A feeder's fixed drive wheel runs on an M3 shoulder screw, and the plastic housing cannot hold that thread. Design the piece that does.

Datum: the housing's front face, Z toward the motor, with X, Y from the motor axis. The screw's axis is (−7.6, 5.35). Its 4 mm shoulder seats at Z −0.25 and its thread is 4 mm long. The housing offers a hole of 4.65 mm at the front, widening to 4.71 at a floor at Z 6.4. A flat plate closes the recess at Z 8.6.

In that recess a straight wall runs from (−11.6, 3.2) to (−12.4, 8.5), and a swinging arm comes down to Y 9. The motor's 7 mm pinion turns at (0, 0). It drives a 16 mm gear at (−9.1, −5.25), between Z 2.2 and 6.2; from Z 1.4 up, the hole's side is open toward that gear, 2.6 mm wide.

The wheel pulls with 70 N along X and 25 N along Y, at Z −7.1. Tightening the screw must not turn the piece. Quantity: 300,000 a year.

Tipping is the main load: 74 N acts almost 7 mm in front of the seat. So the barrel fills the whole hole, 4.70 mm at the front and 4.76 at the floor, for 0.05 mm of press. A 6.8 mm flange, 2.2 mm thick, fills the recess and is clamped between floor and plate. The gear's teeth pass 0.3 mm from the barrel and 0.2 mm under the flange.

A lug on the flange lies about 0.08 mm from the recess wall and takes the screw's tightening torque. It makes the outline unround, which rules out plain turning, so the piece is metal injection moulded in 420 stainless steel. It parts under the flange and is sintered standing on its flat top.

The hole is cored right through at 2.5 mm and tapped M3 for 5 mm, one more than the screw's thread. The front edge has a small chamfer to enter the housing. A shallow ring groove runs round the hole in the top.

The model, in FreeCAD:

```python
"""Axle bush. Takes the fixed wheel's screw; its flange is clamped between the housing's floor and the plate. cored: before it is tapped."""

from math import cos, radians, sin, sqrt

import FreeCAD as App
import Part
from FreeCAD import Vector


def polar(radius, angle):
    return radius * cos(radians(angle)), radius * sin(radians(angle))


MODULE = 0.5
GEAR_TEETH = 30
PINION_TEETH = 12
PINION_CENTRES = 10.7
REDUCTION = polar(MODULE * (GEAR_TEETH + PINION_TEETH) / 2, 210)
WHEEL_X = 7.6
WHEEL_Y = REDUCTION[1] + sqrt(PINION_CENTRES**2 - (WHEEL_X + REDUCTION[0]) ** 2)
FIXED = (-WHEEL_X, WHEEL_Y)
HOUSING_H = 8.6
FLOOR = 6.4
END_FLOAT = 0.3
WHEEL_Z = -0.4
AXLE_Z = WHEEL_Z + END_FLOAT / 2  # the screw's shoulder seats here; WHEEL_Z is the wheel's place in the middle of its end float
THREAD_D = 3
TAP_DRILL = 2.5
TAP_DEPTH = 5
BUSH_FLANGE_D, BUSH_GROOVE = 6.8, (4.6, 5.4, 0.5)
BUSH_LUG = [(-7.6, 3.2), (-11.5, 3.2), (-12.3, 8.5), (-7.6, 8.5)]
BUSH_LUG_R = 0.6
BUSH_D, BUSH_TAPER = 4.7, 0.03


def level(z):
    """Point at height z, on the fixed wheel's axle."""
    return Vector(FIXED[0], FIXED[1], z)


cored = False

outline = Part.makePolygon([Vector(x, y, FLOOR) for x, y in BUSH_LUG + BUSH_LUG[:1]])
lug = Part.Face(outline).extrude(Vector(0, 0, HOUSING_H - FLOOR))
outer_edges = [
    e
    for e in lug.Edges
    if e.BoundBox.ZLength > 1 and e.BoundBox.XMax < BUSH_LUG[0][0] - 1
]
lug = lug.makeFillet(BUSH_LUG_R, outer_edges)
flange = Part.makeCylinder(BUSH_FLANGE_D / 2, HOUSING_H - FLOOR, level(FLOOR))
groove_floor = level(HOUSING_H - BUSH_GROOVE[2])
groove = Part.makeCylinder(BUSH_GROOVE[1] / 2, BUSH_GROOVE[2], groove_floor).cut(
    Part.makeCylinder(BUSH_GROOVE[0] / 2, BUSH_GROOVE[2], groove_floor)
)
barrel = Part.makeCone(
    BUSH_D / 2, BUSH_D / 2 + BUSH_TAPER, FLOOR - AXLE_Z, level(AXLE_Z)
)
bottom_edge = min(barrel.Edges, key=lambda e: e.CenterOfMass.z)
barrel = barrel.makeChamfer(0.1, [bottom_edge])
thread = Part.makeCylinder(
    (TAP_DRILL if cored else THREAD_D) / 2, TAP_DEPTH, level(AXLE_Z)
)
bore = Part.makeCylinder(TAP_DRILL / 2, HOUSING_H - AXLE_Z, level(AXLE_Z))

result = lug.fuse(flange).cut(groove).fuse(barrel).cut(thread).cut(bore).removeSplitter()
Part.show(result)
```
